Two thin masts hold a drone's satellite receivers clear of its electronics. Design the foot that fixes a mast to the outside of the body shell.

Datum: body axis, z = 0 at the shell's seam, angles from the mast's own azimuth.

- Shell: 2 mm plastic, a 118 mm arc centred at radius 122, z = 0, revolved about the axis. It may be drilled for M3 screws with nuts inside.
- Mast: upright 6 mm tube, bonded, axis at radius 236, lower end at z = 64.
- Load: 50 g at z = 245. A hard landing gives 8 g, so 4 N, taken in any direction.
- A hatch cover lifts off upward; its edge is at radius 208, z = 81.
- An 11 mm cable grommet sits 6.5° to one side, 35° up the arc.
- Rain and sun.
- 400 a year.

The foot joins an upright tube to a doubly curved shell. That is awkward to machine, and 400 a year is few for a mould, so I print it in PA12.

A 4 mm pad copies the shell's curve and spreads the load over four M3 screws. It spans 7°, about 27 mm, which leaves some 6 mm to the grommet. It ends 41° up the arc, just below the hatch cover's edge. The pad is bedded in silicone, as rain would otherwise creep through the four screw holes into the shell.

The mast stands off the shell, so a 12 mm post holds it and an 8 mm thick web ties the post to the pad. The bore is 6.4 mm by 20 mm deep, for a 0.2 mm glue line, with a small countersink at its mouth and a 3 mm floor that sets the mast's height.

Where the web's top edge meets the post, the load gives 4 N x 168 mm = 0.67 N m. On a section of 156 mm³ that is about 4 MPa, low for printed nylon.

CAD program (CadQuery, mm):

```python
"""Mast foot."""

import math

import cadquery as cq

BODY_R = 240
FLANK_R = 118
GLUE_GAP = 0.2
MAST_Z = 64
MAST_R = 236
MAST_D = 6
FOOT_RISE, FOOT_SPAN, FOOT_T, FOOT_TOP = (30.5, 41), 7, 4, 84
FOOT_SCREWS = tuple((turn, rise) for turn in (-2.4, 2.4) for rise in (33, 38.5))
CLEAR = {3: 3.4, 4: 4.5, 5: 5.5, 6: 6.6}  # clearance holes, ISO 273 medium


def on_flank(azimuth, rise):
    """A place on the body's flank, with z pointing out of it."""
    return (
        cq.Location((0, 0, 0), (0, 0, 1), azimuth)
        * cq.Location((BODY_R - FLANK_R, 0, 0))
        * cq.Location((0, 0, 0), (0, 1, 0), 90 - rise)
        * cq.Location((0, 0, FLANK_R))
    )


def flank_pad(rises, span):
    """A pad that lies on the body's flank between two rises, span degrees wide."""
    low, high = rises
    start, middle, end = (
        (
            BODY_R - FLANK_R + (FLANK_R + FOOT_T) * math.cos(math.radians(rise)),
            (FLANK_R + FOOT_T) * math.sin(math.radians(rise)),
        )
        for rise in (low, (low + high) / 2, high)
    )
    return (
        cq.Workplane("XZ")
        .moveTo(BODY_R - FLANK_R, 0)
        .lineTo(*start)
        .threePointArc(middle, end)
        .close()
        .revolve(span, (0, 0, 0), (0, 1, 0))
        .rotate((0, 0, 0), (0, 0, 1), -span / 2)
    )


post = (
    cq.Workplane("XY", origin=(MAST_R, 0, MAST_Z - 3))
    .circle(MAST_D)
    .extrude(FOOT_TOP - MAST_Z + 3)
)
web = cq.Workplane("XY", origin=(MAST_R - 24, 0, MAST_Z - 1)).box(
    24, 8, 14, centered=(False, True, False)
)
body = cq.Solid.makeTorus(BODY_R - FLANK_R, FLANK_R).rotate((0, 0, 0), (0, 0, 1), 180)

foot = (
    flank_pad(FOOT_RISE, FOOT_SPAN)
    .union(web)
    .union(post)
    .cut(cq.Workplane(obj=body))
    .copyWorkplane(cq.Workplane("XY", origin=(0, 0, FOOT_TOP)))
    .pushPoints([(MAST_R, 0)])
    .cskHole(MAST_D + 2 * GLUE_GAP, MAST_D + 1.4, 90, depth=FOOT_TOP - MAST_Z)
)
for spot in FOOT_SCREWS:
    foot = foot.cut(
        cq.Workplane(cq.Plane(on_flank(*spot)))
        .circle(CLEAR[3] / 2)
        .extrude(1.5 * FOOT_T, both=True)
    )

result = foot
```
